The two objectives of a mask aligner's microscope are set apart by hand, each by one of these parts, which must drive the objective's tube over 34 mm. Measured from the end face of the housing, it turns in a bush of 5.1 mm bore that reaches from 6 mm outside to 10 mm inside, with a 6 mm long set collar of 5 mm bore behind it; the tube, 27 mm wide and threaded M5 right through, has its middle between 55 and 89 mm in, and the housing's centre, to which a second such part comes from the other end, lies 105 mm in. Outside, a spring washer of 20 N and a knob with a 5 mm bore from 6.6 to 21 mm take up the end play; guide rods carry the tube, so only fingers load the part, and 120 are needed a year.

This is a long, thin drive: 122 mm at 5 mm diameter, or 24 to 1, which would bend away from a lathe tool. I therefore cut it from bright 5 mm stainless 304 rod and thread it with a die. As bush, collar and knob all fit the rod's own diameter, no step is needed.

It reaches 102 mm into the housing. That is 3 mm short of the centre, so the two screws' tips stay 6 mm apart.

The M5 thread covers the inner 64 mm, from 38 to 102 mm. The tube's outer face comes no further out than 55 − 13.5 = 41.5 mm, so the thread serves the whole travel, in 34/0.8 = 42.5 turns. The other 58 mm stay smooth, for the bush to run on and the collar and knob to grip.

The outer end stands 20 mm out, 1 mm short of the bottom of the knob's bore. Both ends have 0.5 mm chamfers.

The part in build123d (millimetres):

```python
"""Spacing screw."""

from build123d import *

X, Y, Z = Vector(1, 0, 0), Vector(0, 1, 0), Vector(0, 0, 1)
SPACING_SCREW_Z = (-102, 20)
CONTROL_D = 5


def aim(at, way, across=None):
    """A place whose z points along way."""
    return Location(Plane(at, (Y if abs(way.X) > 0.9 else X) if across is None else across, way))


def rod(d, places, way, length, mode=Mode.ADD):
    """Cylinders that start at each place and run along way."""
    with Locations(*[aim(at, way) for at in places]):
        Cylinder(d / 2, length, align=(Align.CENTER, Align.CENTER, Align.MIN), mode=mode)


def disc(d, zs, mode=Mode.ADD, at=(0, 0)):
    rod(d, [(*at, zs[0])], Z, zs[1] - zs[0], mode)


with BuildPart() as screw:
    disc(CONTROL_D, SPACING_SCREW_Z)
    chamfer(screw.edges().filter_by(GeomType.CIRCLE), 0.5)

result = screw.part
```
